- Bearing for one end of a winch's rope guide roller.
- Datum: the roller's end face.
- Roller: steel tube, 16 mm outside, counterbored 13 mm wide and 11 mm deep at the end.
- Axle: fixed steel tube, 10 mm outside.
- Frame cheek: flat steel, 5.5 mm beyond the roller's end when the roller is centred. It should not rub on the roller.
- Load: up to 2.2 kN radially when the rope lies at this end; slow turning.
- Mud, water and salt, with no upkeep.
- Eight per winch: 160,000 a year.

A bearing that gets mud and no grease is better in plastic than in metal, and 160,000 a year suits injection moulding. I choose black PA6 with 30% glass.

A plug 12.8 mm across and 10 mm long slips into the roller's counterbore. At the worst load it bears 2,200 / (10 × 10) = 22 MPa on the axle. The bore is 10.25 mm, which turns freely on the 10 mm tube, and it opens slightly toward the plug's end for draft.

Outside the roller a flange, 5 mm thick and as wide as the roller, keeps steel off steel. It leaves 0.5 mm of end play on each side. Only a narrow ring, 13 mm across and 1 mm high, touches the cheek, which keeps the rubbing close to the axle. The cheek also stops the bush from coming out, so it needs no snap or glue.

CAD program (OpenSCAD, mm):

```openscad
// Roller bush. The flange lies under z = 0; the plug slips into the roller, and the frame's cheek keeps it there.

$fn = 96;

ROLLER_D = 16;
CAP_T = 5;
CAP_L = 10;
CAP_BORE = 10.25;
CAP_SEAT = [13, CAP_L + 1];  // counterbore for a roller's bush

// A solid of revolution about z through [radius, z] corners.
module turned(points) {
    rotate_extrude() polygon(points);
}

bore = CAP_BORE / 2;
plug = CAP_SEAT[0] / 2 - 0.1;
rim = ROLLER_D / 2;

turned([
    [bore, -CAP_T],
    [6.5, -CAP_T],
    [6.7, 1 - CAP_T],
    [rim - 0.5, 1 - CAP_T],
    [rim - 0.1, 1.4 - CAP_T],
    [rim, 0],
    [plug, 0],
    [plug - 0.1, CAP_L],
    [bore + 0.14, CAP_L],
]);
```
